A wheeled robot's plastic skirt closes each end of its chassis. This part ties the skirt's side wall to a steel bulkhead. Datum: the upright line where the wall's inner face meets the plane of the bulkhead's outer face.
- The wall runs away from the bulkhead and leans inward by 1.2°. It is 3 mm ABS with a painted outside that must stay unmarked.
- The wall is flat from 43 mm below to 49 mm above the middle of the bulkhead's holes.
- The bulkhead is 6.35 mm thick and ends 38 mm inboard of the datum. It has two Ø6.5 holes for M5 screws, 46 mm inboard and 44 mm apart vertically.
- Screws can only be put in from the bulkhead's far side. Nobody can reach behind this part with a spanner.
- A 200 N push or pull on the skirt is shared by two of these.
- Dry, indoors. 400 a year.

The painted wall rules out screws through it, so one leg is bonded to the wall and the other is screwed to the bulkhead. A laser-cut, once-bent angle in 3.04 mm S235 does both and needs no tool of its own.

The bend is 1.2° past square, so the bonding leg lies flat on the leaning wall. That leg is 45 mm long and 66 mm high. Beyond the bend it leaves about 39 × 66 mm for adhesive, all on the flat part of the wall.

The foot is 55 mm long. It carries two M5 threads at the bulkhead's spots, since no nut could be held there; 3.04 mm gives nearly four turns of thread. The bulkhead's wide holes take up the error of bonding.

The worst pull is along the wall: 100 N, 46 mm from the screws, gives 100 × 46 / (56 × 3.04² / 6) = 53 MPa across the threads. That is far below the steel's 235 MPa.

CAD program (FreeCAD, mm):

```python
"""Skirt bracket. Its leg is bonded to the skirt's flank. Its foot, on z = 0, is screwed to a bulkhead from the bulkhead's far side.
The upright datum line is the y axis, with y = 0 midway between the screws."""

import math
import FreeCAD as App
import Part
from FreeCAD import Vector

SKIRT_HALF = (301, 375)
SKIRT_WALL = 3
SKIRT_DRAFT = 1.2
DOOR_HALF = 150
BULKHEAD_Y, BULKHEAD_T = 141, 6.35
BRACKET_T = 3.04
SKIRT_BRACKET = (45, 55, 66)
SKIRT_SCREW_X = 252
SKIRT_SCREW_Z = (133, 177)


def skirt_flank():
    """The x of the skirt's inside, level with a bulkhead's outer face."""
    return SKIRT_HALF[0] - SKIRT_WALL + (DOOR_HALF - BULKHEAD_Y - BULKHEAD_T) * math.tan(math.radians(SKIRT_DRAFT))


def fillet_along_y(shape, corner, radius):
    """Rounds the edge along y whose middle is at corner."""
    edges = [e for e in shape.Edges if e.CenterOfMass.distanceToPoint(corner) < 1e-4]
    return shape.makeFillet(radius, edges)


(leg, foot, high), t, draft = SKIRT_BRACKET, BRACKET_T, math.radians(SKIRT_DRAFT)
tip = Vector(-math.sin(draft), 0, math.cos(draft)) * leg
across = Vector(-math.cos(draft), 0, -math.sin(draft)) * t
heel = Vector(0, 0, 0)
inside = Vector(-t * math.tan(math.pi / 4 + draft / 2), 0, t)

points = [Vector(-foot, 0, 0), heel, tip, tip + across, inside, Vector(-foot, 0, t)]
profile = Part.Face(Part.makePolygon(points + points[:1]))
profile.translate(Vector(0, -high / 2, 0))
bracket = profile.extrude(Vector(0, high, 0))
bracket = fillet_along_y(bracket, heel, 2 * t)
bracket = fillet_along_y(bracket, inside, t)

screw_y = (SKIRT_SCREW_Z[1] - SKIRT_SCREW_Z[0]) / 2
for y in (-screw_y, screw_y):
    bracket = bracket.cut(Part.makeCylinder(5 / 2, t, Vector(SKIRT_SCREW_X - skirt_flank(), y, 0)))

result = bracket
Part.show(result)
```
